In a robot gripper each finger rides on two small rail carriages. This part joins them and carries the finger's toothed rack and jaw. Datum: midway between the carriages, on the rail's centre line; x along the rail.

- Carriages: centres at x ±17, each 28.9 mm long, with four M3 threads 3 mm deep on a 10 × 15 mm pattern.
- The rack lies flat on top. Two M4 screws come down through it at x ±4.5, y 2, and two 3 mm dowels locate it at x ±28, y 0.
- A motor shaft's surface is 11.5 mm from the centre line toward −y; a wall is 12 mm away toward +y.
- A finger force of 138 N, 248 mm above the rail, tips the slide along x.
- 8,000 are needed yearly.

Tipping gives 138 × 0.248 = 34 Nm, or 1 kN up on one carriage and down on the other. With no help from the rack, the plate between them would see 1,006 × 17 / (22 × 5.6² / 6) = about 150 MPa. C45 steel takes that, and holds the M4 threads in its own thickness.

The plate is 63 mm long, just over both carriages, and 22 mm wide, which leaves 0.5 mm to the shaft and 1 mm to the wall.

The screws set the thickness. M3 × 5 screws with 2.5 mm of plate under their heads enter the carriages 2.5 mm, short of the threads' end. Their 3 mm heads then need 3.1 mm of depth to stay below the rack: 5.6 mm in all. The counterbores leave only 0.5 mm at the plate's edges, where nothing bears.

It is sawn from bright bar, ground on both faces so that carriages and rack lie parallel, drilled and tapped. The two dowel holes are reamed to 3 H7, as a plain drilled hole would leave the dowels loose.

The model, in build123d:

```python
"""Jaw slide. Joins a finger's two carriages, and carries its rack and jaw.

The origin is on the gripper's axis, in the robot's tool face, with z toward the fingertips. The brief's datum lies at x -9.5, y 15.5, and the plate from z 103.2 to 108.8.
The sizes of the robot's joints (LARGE, MEDIUM, SMALL) serve here only for the diameter of the dowels, 3 mm.
"""

from types import SimpleNamespace as Sizes
from build123d import *

CLEARANCE = {2: 2.4, 3: 3.4, 4: 4.5, 5: 5.5, 6: 6.6}
COUNTERBORE = {3: 6, 4: 7.5, 5: 9, 6: 11}
CAP_SCREW_IN = 7.5  # from the outside
GASKET_GAP = 0.8
BAND_T, BAND_PROUD = 1.5, 0.2
PILOT_LENGTH = 3
ONE_WAY = (0, 90, 180, 300)  # the dowels of a clamped seam fit in one position only
BEARING_W, SEAL_W = 7, 4
SPOT_DEPTH = 0.5
POST, BOARD_POST = 20, 10
PLATE_T = 3
COIL_TOP = 6
CONE_LEFT = 0.3
FRICTION = Sizes(t=1.5, wide=3.5, play=0.1, flute_d=3, flute=1.1, tabs=(60, 180, 300))  # the washer on each side of the star; its tabs lie in flutes of the hub
PLATE_Z = POST - SPOT_DEPTH
BOARD_Z = PLATE_Z + PLATE_T + BOARD_POST


def joint_size(**given):
    """One size of joint: the given sizes, and the heights and radii that follow from them."""
    j = Sizes(**given)
    j.r = j.d / 2
    j.clamped = hasattr(j, "neck_r")
    j.under_band = j.r + BAND_PROUD - BAND_T
    j.reach = j.band / 2 if j.clamped else j.band  # of a male flange, from the band's edge to the mating face
    j.mate = -j.out - j.reach
    j.ring_top = j.seat + j.ring_w
    j.race_top = j.ring_top + j.race_w
    j.hat_top = j.race_top + j.hat_t
    j.shoulder = j.hat_top + j.rear_t
    j.rear_bearing = j.shoulder - 3 - SEAL_W - BEARING_W
    j.front_seal = j.seat - BEARING_W - 0.5 - SEAL_W
    j.nose = min(j.mate - (PILOT_LENGTH if j.clamped else 0), j.front_seal - j.tube_seat - 1)
    j.slip_gap = FRICTION.t + j.slip.count * j.slip.t + CONE_LEFT  # from the hub's shoulder to the star
    j.stack_low = j.shoulder + 1.5 + j.coil
    j.deck = j.stack_low + j.stack + j.coil - COIL_TOP
    j.tube_low, j.tube_top = j.nose + 1, j.deck + BOARD_Z + 1.5
    j.pin_r = j.motor_d / 2 + 5
    j.star_r = j.pin_r - 1.75
    j.post_r = j.r - j.wall - 4  # the standoffs' corners clear the star by 1.5 or more, however they are turned
    j.board_r = j.r - 12.5
    j.board_post_r = j.board_r - 4
    j.tie_post_r = j.board_r + 3.5
    j.cap_screw_r = j.r - CAP_SCREW_IN
    return j


LARGE = joint_size(
    name="Large", d=151, out=81, band=13, port=82, crotch=5, flank=30, rim=54.5, rim_slope=20.5, crown=88.5, crown_edge=10, cap_screws={30: 16, 90: 35, 150: 50, 210: 50, 270: 35, 330: 16},
    wall=4.5, web=9, neck_r=60, vee_r=64.5, pilot_r=40, clamp_screw_r=69, dowel=(5, 10), dowel_r=48, dowels=ONE_WAY,
    gear=32, pitch_d=81.3, gear_d=142, gear_pcd=132, gear_screw=(5, 45), seat=-72, ring_d=110, ring_w=14, ring_pcd=100, ring_screw=(5, 35), ring_screws=12, ring_start=15,
    race_d=118, race_w=27, hat_t=3.5, rear_t=6, shaft_d=30, shaft_bore=24, bearing="6806", seal_d=38, tube_d=20, tube_seat=6, tube_bearing=27, key=10,
    motor_d=115, stack=25, coil=6.5, gap_d=87, rotor_bore=72, slots=24, poles=28, motor="4.3 N m, 48 V, wound for 2100 rpm",
    brake_d=35, slip=Sizes(d=47, t=0.8, free=1.8, newtons=470, count=2, grams=4.7), clip=(33, 1.5), disc_r=27, plate_r=45, posts=(60, 180, 300), brake_at=120, leads_at=240, heads_at=(163, 197),
    encoders_at=(163, 197), centre_socket=(30, 330), bus_pins=4, phase_leads=2, phase_wire="AWG18", phase_amps=17.7, pin_long=23, heat_r=43, bundle=4,
    grams=Sizes(ring=470, cup=270, cam=290, outer=960, inner=1040, stack=600, coils=321, rotor=367), rated=281, peak=330, speed=120)
MEDIUM = joint_size(
    name="Elbow", d=118, out=63, band=13, port=69, crotch=4, flank=24, rim=38, rim_slope=24.5, crown=66.5, crown_edge=9, cap_screws={45: 16, 135: 40, 225: 40, 315: 16},
    wall=4, web=7.5, neck_r=45, vee_r=48.8, pilot_r=29, clamp_screw_r=52.8, dowel=(4, 10), dowel_r=35, dowels=ONE_WAY,
    gear=25, pitch_d=63.5, gear_d=110, gear_pcd=102, gear_screw=(4, 35), seat=-61, ring_d=85, ring_w=10, ring_pcd=75, ring_screw=(4, 20), ring_screws=12, ring_start=15,
    race_d=90, race_w=21, hat_t=3, rear_t=4.5, shaft_d=25, shaft_bore=19.5, bearing="6805", seal_d=33, tube_d=17, tube_seat=8, tube_bearing=23, key=8,
    motor_d=85, stack=18, coil=5.5, gap_d=63, rotor_bore=51, slots=18, poles=20, motor="1.9 N m, 48 V, wound for 3100 rpm",
    brake_d=30, slip=Sizes(d=42, t=0.8, free=1.8, newtons=530, count=1, grams=4.1), clip=(28.6, 1.5), disc_r=23, plate_r=35, posts=(60, 180, 300), brake_at=90, leads_at=270, heads_at=(155, 205),
    encoders_at=(155, 205), centre_socket=(26, 35), bus_pins=3, phase_leads=2, phase_wire="AWG20", phase_amps=11.9, pin_long=LARGE.pin_long, heat_r=29.5, bundle=2.6,
    grams=Sizes(ring=190, cup=130, cam=140, outer=480, inner=470, stack=273, coils=160, rotor=155), rated=140, peak=150, speed=180)
SMALL = joint_size(
    name="Wrist", d=91, out=55, band=10, port=54.85, crotch=3.5, flank=18, rim=32, rim_slope=23, crown=55, crown_edge=8, cap_screws={60: 16, 180: 35, 300: 16},
    wall=3.5, spigot_r=41, lip_r=34, dowel=(3, 8), dowel_r=37.5, dowels=(90,),
    gear=17, pitch_d=43.2, gear_d=80, gear_pcd=74, gear_screw=(3, 25), seat=-51.5, ring_d=60, ring_w=7.5, ring_pcd=54, ring_screw=(3, 25), ring_screws=12, ring_start=15,
    race_d=64, race_w=14, hat_t=2.5, rear_t=4, shaft_d=20, shaft_bore=16.2, bearing="6804", seal_d=28, tube_d=15, tube_seat=4.5, tube_bearing=21, key=6,
    motor_d=60, stack=10, coil=4.5, gap_d=43, rotor_bore=33, slots=18, poles=20, motor="0.5 N m, 48 V, wound for 3100 rpm",
    brake_d=25, slip=Sizes(d=35, t=0.6, free=1.35, newtons=230, count=1, grams=2.1), clip=(23.9, 1.2), disc_r=19, plate_r=29, posts=(30, 150, 270), brake_at=90, leads_at=240, heads_at=(122, 208),
    encoders_at=(124, 190), centre_socket=(22, 320), bus_pins=3, phase_leads=1, phase_wire="AWG22", phase_amps=4.3, pin_long=18, heat_r=None, bundle=MEDIUM.bundle,
    grams=Sizes(ring=74, cup=53, cam=43, outer=180, inner=150, stack=92, coils=48, rotor=54), rated=37, peak=54, speed=180)
BODY = Sizes(neck_d=69, wedge=30, wedge_long=12, head_low=70, long=92, wide=72, corner=13, front=117, wall=3, floor=5, boss=(38, 30.5),
             rebate=2, dowel_x=41.5, dowel_deep=5.2, rib=(3, 2.5))
BODY.rim = BODY.front - GASKET_GAP  # the floor of the gasket's rebate
STROKE = 19
WIPER = Sizes(t=1.5, gap=1.2, wide=2.4)
RACK = Sizes(middle=-STROKE / 2, long=63, back=25, high=7, screws=4.5, screw_y=17.5, dowels=28)
RACK.top = BODY.front - WIPER.gap
RACK.low = RACK.top - RACK.high
SLIDE_T, SLIDE_W, SLIDE_SEAT = 5.6, 22, 2.5
RAIL = Sizes(y=15.5, long=83, wide=9, high=6.5, waist=7.4, pitch=20, holes=4, sink=3.5)  # miniature profile rail, size 9
CARRIAGE = Sizes(long=28.9, block=18.9, wide=20, low=2, top=10, holes=(10, 15), deep=3, apart=34)  # two to a finger: 1 kN on each at the full grip, of 2.5 kN static
GUIDE = Sizes(long=68, wide=64, wall=4.5, lip=6, t=5.5, land=1, screws=(24, 29), posts=(29, 23))
GUIDE.floor = RACK.low - SLIDE_T - CARRIAGE.top
GUIDE.low = GUIDE.floor - GUIDE.t
DOWN = (Align.CENTER, Align.CENTER, Align.MAX)


def drilled(d, depth, above=0.0):
    """Holes at the current locations, flat at the bottom."""
    with Locations((0, 0, above)):
        Cylinder(d / 2, depth + above, align=DOWN, mode=Mode.SUBTRACT)


RAIL_PLACES = [Rot(0, 0, a) * Pos(0, RAIL.y, GUIDE.floor) for a in (0, 180)]
CARRIAGE_PLACES = [RAIL_PLACES[0] * Pos(RACK.middle + side * CARRIAGE.apart / 2, 0) for side in (-1, 1)]
CARRIAGE_HOLES = [Pos(x * CARRIAGE.holes[0] / 2, y * CARRIAGE.holes[1] / 2, CARRIAGE.top) for x in (-1, 1) for y in (-1, 1)]
RACK_DOWELS = [Pos(RACK.middle + side * RACK.dowels, RAIL.y, RACK.low) for side in (-1, 1)]
JAW_SCREWS = [Pos(RACK.middle + side * RACK.screws, RACK.screw_y, RACK.low) for side in (-1, 1)]  # through jaw and rack into the slide
SLIDE_SCREWS = [carriage * hole * Pos(0, 0, SLIDE_SEAT) for carriage in CARRIAGE_PLACES for hole in CARRIAGE_HOLES]

with BuildPart() as slide:
    with Locations((RACK.middle, RAIL.y, RACK.low)):
        Box(RACK.long, SLIDE_W, SLIDE_T, align=DOWN)
    with Locations(*SLIDE_SCREWS):
        drilled(CLEARANCE[3], SLIDE_SEAT)
        drilled(COUNTERBORE[3], 0, above=SLIDE_T)
    with Locations(*JAW_SCREWS):
        drilled(4, SLIDE_T)
    with Locations(*RACK_DOWELS):
        drilled(SMALL.dowel[0], SLIDE_T)

result = slide.part
```
